- Hides the hole in the tiles and the cranked connector behind each inlet of a wall-mounted bath mixer.
- Datum: the finished wall and the axis of the connector's outer thread.
- That thread is male G3/4 (26.441 mm, pitch 1.814 mm) and runs from 10.8 to 29.8 mm off the wall.
- The connector's crank lies within 7.8 mm of the wall and reaches 27 mm from the axis, in any direction.
- A union nut starts 19.5 mm off the wall.
- The connector may stand up to 5 mm further out; the cover must still reach the tiles.
- It carries only its own weight and a hand's touch. Splashes and bathroom cleaners reach it, and it is in full view.
- Two per mixer, 40,000 a year.

With no load to carry, this is a thin shell: a cup drawn from 0.6 mm stainless sheet, polished and chrome plated.

It is 62 mm across. The inside radius of 30.4 mm clears the 27 mm crank by 3.4 mm, whichever way that points. At 19 mm high it ends 0.5 mm short of the union nut.

The outer corner radius is 2.5 mm, so the inside is 1.9 mm, about three sheet thicknesses, which the sheet can be drawn round without tearing.

The hole is pierced after drawing, so that drawing can't pull it oval, and is then tapped G3/4. The cover screws along the connector until it touches the tiles, with about 7.5 mm of adjustment against the 5 mm asked.

The sheet holds only a third of a thread pitch. That is weak, but enough for the cover's own weight, and it saves forming a collar.

The part in FreeCAD (millimetres):

```python
"""Wall cover."""

import math

import FreeCAD as App
import Part
from FreeCAD import Vector

G34_D = 26.441
SHEET, COVER_R = 0.6, 2.5
WALL_COVER = (62, 19, G34_D)  # across, high, hole; the connector's thread lets it follow the wall for 7.5 mm


def cover(d, height, hole):
    """A drawn cup, open at z = 0."""
    inner_r = COVER_R - SHEET
    bend_x, bend_z = d / 2 - COVER_R, height - COVER_R

    def bend(r):
        s = r * math.sqrt(0.5)
        return Part.Arc(
            Vector(bend_x, 0, bend_z + r),
            Vector(bend_x + s, 0, bend_z + s),
            Vector(bend_x + r, 0, bend_z),
        ).toShape()

    outside = Part.makePolygon([
        Vector(bend_x, 0, height - SHEET),
        Vector(hole / 2, 0, height - SHEET),
        Vector(hole / 2, 0, height),
        Vector(bend_x, 0, height),
    ])
    rim = Part.makePolygon([
        Vector(d / 2, 0, bend_z),
        Vector(d / 2, 0, 0),
        Vector(d / 2 - SHEET, 0, 0),
        Vector(d / 2 - SHEET, 0, bend_z),
    ])
    profile = Part.Wire(outside.Edges + [bend(COVER_R)] + rim.Edges + [bend(inner_r)])
    return Part.Face(profile).revolve(Vector(0, 0, 0), Vector(0, 0, 1), 360)


result = cover(*WALL_COVER)
Part.show(result)
```
